- Closes the back of a prosthetic shank and carries its charging coil.
- Datum: the knee axis; x back, z up.
- Frame opening: z −199 to −100, half width 12.2 mm at z −186 and 19 to 19.2 mm from z −160 up; below z −186 it closes in a round end. Its edge runs from x 15 at the bottom to x 33 at the top.
- Fixing points on the frame: an M3 thread at z −190 in a face at x 20.5, and two ledges at z −117, 38.3 mm apart, facing forward at x 33.2.
- In front of it a damper, 31 mm wide with its rear corners chamfered by 2.5 mm, swings back to x 40 at z −118.
- Coil 18 × 2 mm with a magnet 10 × 3 mm in its middle, at z −172. They hold a round charger, 20 mm across, on the outside.
- Trousers: stay within x 50. Rain and knocks.
- Each leg takes one; 1,500 legs a year.

The cover comes off for service, lets a charging field through and takes knocks. That means a tough plastic, PC-ABS, moulded with a 1.8 mm wall and 1.5° of draft.

Its back lies at x 44.5 beside the damper's path. The inner face is then at 42.7, which leaves over 2 mm to the damper in the middle and about 0.7 mm at its corners, where the cover rounds off. The lower end closes in a rounded dome.

Two barbs near the top reach about 0.6 mm behind the frame's ledges. One M3 screw at the bottom holds the rest. Its head lies in a well, in a boss that stands on the frame's threaded face.

Inside, a flat with a low rim locates the coil. Outside, opposite it, a shallow round seat 20 mm across centres the charger. Only 1.8 mm of plastic lies between the two, which keeps the coils close and lets the magnet hold. The flat leans 5° to follow the cover's slope there.

The model, in FreeCAD:

```python
"""Rear cover."""

import math
import FreeCAD as App
import Part
from FreeCAD import Vector

COVER = [(-199, 12, 35, 15), (-183, 14.5, 36.5, 15.5), (-173, 17, 38, 17), (-160, 18.7, 38.5, 20), (-142, 18.7, 41, 28), (-130, 18.7, 43, 32), (-119, 18.7, 44.5, 32), (-100, 18.7, 44.5, 33)]  # height, half width, back, rim
COVER_T, COVER_SCREW_Z, COVER_TAB_X, COVER_CLIP = 1.8, -190, 20.5, (33, -117)
COIL_D = 18
COIL_X = 34.6
COIL_Z = -172
COIL_TILT = 5
CHARGER_SEAT_D = 20


def tand(a):
    return math.tan(math.radians(a))


UPRIGHT = App.Placement(Vector(0, 0, 0), App.Rotation(Vector(1, 0, 1), 180))


def outline(points):
    return Part.Face(Part.makePolygon([*points, points[0]]))


def spline(points, start, end):
    """The cubic curve through points at even parameters 0, 1, 2..., with start and end as its end derivatives."""
    first, last = points[0] + start * (1 / 3), points[-1] - end * (1 / 3)
    rest = [p * 12 for p in points[1:-1]]
    count = len(rest)
    rest[0] = rest[0] - first * 3
    rest[-1] = rest[-1] - last * 3
    pivots = [7.0] + [8.0] * (count - 2) + [7.0]
    for i in range(1, count):
        f = 2 / pivots[i - 1]
        pivots[i] -= 2 * f
        rest[i] = rest[i] - rest[i - 1] * f
    poles = [rest[-1] * (1 / pivots[-1])]
    for i in reversed(range(count - 1)):
        poles = [(rest[i] - poles[0] * 2) * (1 / pivots[i]), *poles]
    curve = Part.BSplineCurve()
    curve.buildFromPolesMultsKnots([points[0], first, *poles, last, points[-1]], [4] + [1] * count + [4], [float(k) for k in range(count + 2)], False, 3)
    return curve.toShape()


def section(x, y0, y1, z1, n, mid, slope):
    """The outline across X at x: y0 to y1 wide at height mid, and up to z1 high. n: 2 an ellipse, 6 nearly square. It leans in from mid by slope."""
    y, half, high = (y0 + y1) / 2, (y1 - y0) / 2, z1 - mid
    lean = min(slope * abs(high), 0.6 * half)
    turns = [k * math.pi / 400 for k in range(401)]
    rise = [abs(math.sin(t)) ** (2 / n) if 0 < k < 400 else 0 for k, t in enumerate(turns)]
    fine = [Vector(x, y + (half - lean * r) * math.copysign(abs(math.cos(t)) ** (2 / n), math.cos(t)), mid + high * r) for t, r in zip(turns, rise)]
    run = [0]
    for a, b in zip(fine, fine[1:]):
        run.append(run[-1] + (b - a).Length)
    points, i = [fine[0]], 0
    for k in range(1, 12):
        s = run[-1] * k / 12
        while run[i + 1] <= s:
            i += 1
        points.append(fine[i] + (fine[i + 1] - fine[i]) * ((s - run[i]) / (run[i + 1] - run[i])))
    points.append(fine[-1])
    start, end = [Vector(0, -lean, way * high).normalize() * (run[-1] / 12) for way in (1, -1)]
    return Part.Wire([spline(points, start, end), Part.makeLine(Vector(x, y0, mid), Vector(x, y1, mid))])


def eased(rows, count, reach=5):
    """count rows at even steps, on curves that pass through the given ones and never overshoot them."""
    steps = [math.hypot(b[0] - a[0], max(abs(v - u) for u, v in zip(a[1:reach], b[1:reach]))) for a, b in zip(rows, rows[1:])]
    rates = [[(v - u) / h for u, v in zip(a, b)] for a, b, h in zip(rows, rows[1:], steps)]
    slopes = [rates[0], *([2 * p * q / (p + q) if p * q > 0 else 0 for p, q in zip(a, b)] for a, b in zip(rates, rates[1:])), rates[-1]]
    out = []
    for i in range(count):
        s, k = i * sum(steps) / (count - 1), 0
        while k < len(steps) - 1 and s > steps[k]:
            s, k = s - steps[k], k + 1
        t, h = s / steps[k], steps[k]
        out.append([(1 + 2 * t) * (1 - t) ** 2 * a + t * (1 - t) ** 2 * h * p + t * t * (3 - 2 * t) * b + t * t * (t - 1) * h * q for a, b, p, q in zip(rows[k], rows[k + 1], slopes[k], slopes[k + 1])])
    return out


def domed(row, depth):
    """Rows that close an end over depth."""
    x, y0, y1, z0, z1, n, mid = row
    y = (y0 + y1) / 2
    return [(x + depth * (1 - math.sqrt(1 - f * f)), y + (y0 - y) * f, y + (y1 - y) * f, mid + (z0 - mid) * f, mid + (z1 - mid) * f, n, mid) for f in (0.2, 0.4, 0.6, 0.8, 0.93, 1)]


def body(rows, count=24, draft=0, at=App.Placement()):
    """A smooth solid along X through rows (x, y0, y1, z0, z1, n, mid), of which only what lies above mid is made."""
    wires = [section(x, y0, y1, z1, n, mid, tand(draft)) for x, y0, y1, z0, z1, n, mid in eased(rows, count)]
    return Part.makeLoft(wires, True, False, False, 8).transformed(at.toMatrix())


def cover_rows(wall=0.0):
    rows = [(z, wall - half, half - wall, rim - 9, back - wall, 4.5, rim - bool(wall)) for z, half, back, rim in COVER]
    return domed((rows[0][0] + wall, *rows[0][1:]), 13 - wall) + rows[1:-1] + [(rows[-1][0] + bool(wall), *rows[-1][1:])]


COIL_AT = App.Placement(Vector(COIL_X, 0, COIL_Z), App.Rotation(Vector(0, 1, 0), COIL_TILT)) * UPRIGHT
COVER_SCREW_AT = App.Placement(Vector(COVER_TAB_X, 0, COVER_SCREW_Z), App.Rotation()) * UPRIGHT


def cover_fittings():
    """What stands inside the rear cover: a flat with a rim for the coil, and the screw's boss."""
    r = COIL_D / 2 + 0.2
    seat = turned([(0, 0), (r, 0), (r + 0.15, -1), (r + 1.5, -1), (r + 3, 7), (0, 7)], COIL_AT)
    boss = Part.makeCone(4.4, 4.8, 18).transformed(COVER_SCREW_AT.toMatrix())
    return seat.fuse(boss)


def cover_wells():
    """The screw's well, and the seat in which the magnet holds the charger."""
    well = turned([(0, 0), (1.7, 0), (1.7, 2), (3.1, 2), (3.4, 24), (0, 24)], COVER_SCREW_AT)
    seat = turned([(0, COVER_T), (CHARGER_SEAT_D / 2, COVER_T), (CHARGER_SEAT_D / 2 + 0.6, 6), (0, 6)], COIL_AT)
    return [well, seat]


def cover_clips():
    x, z = COVER_CLIP
    clips = []
    for way in (-1, 1):
        half = COVER[-1][1]
        barb = [(x - 4, half - 1.5), (x - 4, half - 0.4), (x - 0.5, half + 1.1), (x, half + 1.1), (x, half - 1.5)]
        clips.append(outline([Vector(u, way * v, z - 4) for u, v in barb]).extrude(Vector(0, 0, 8)))
    return clips


def cover_body(wall=0.0):
    whole = body(cover_rows(wall), 28, draft=1.5, at=UPRIGHT)
    if wall:
        return whole
    above = Part.makeBox(200, 200, 50, Vector(-100, -100, 0))
    top = App.Placement(Vector(COVER[-1][3], 0, COVER[-1][0] - 0.1), App.Rotation(Vector(0, 0, 1), Vector(0.02, 0, 1)))
    return whole.cut(above.transformed(top.toMatrix()))


def turned(points, at):
    profile = outline([Vector(r, 0, z) for r, z in points])
    return profile.revolve(Vector(0, 0, 0), Vector(0, 0, 1), 360).transformed(at.toMatrix())


part = cover_body().cut(cover_body(COVER_T))
part = part.fuse(cover_fittings().common(cover_body(COVER_T / 2))).removeSplitter()
part = part.multiFuse(cover_clips()).removeSplitter()
for well in cover_wells():
    part = part.cut(well)

result = part.removeSplitter()
Part.show(result)
```
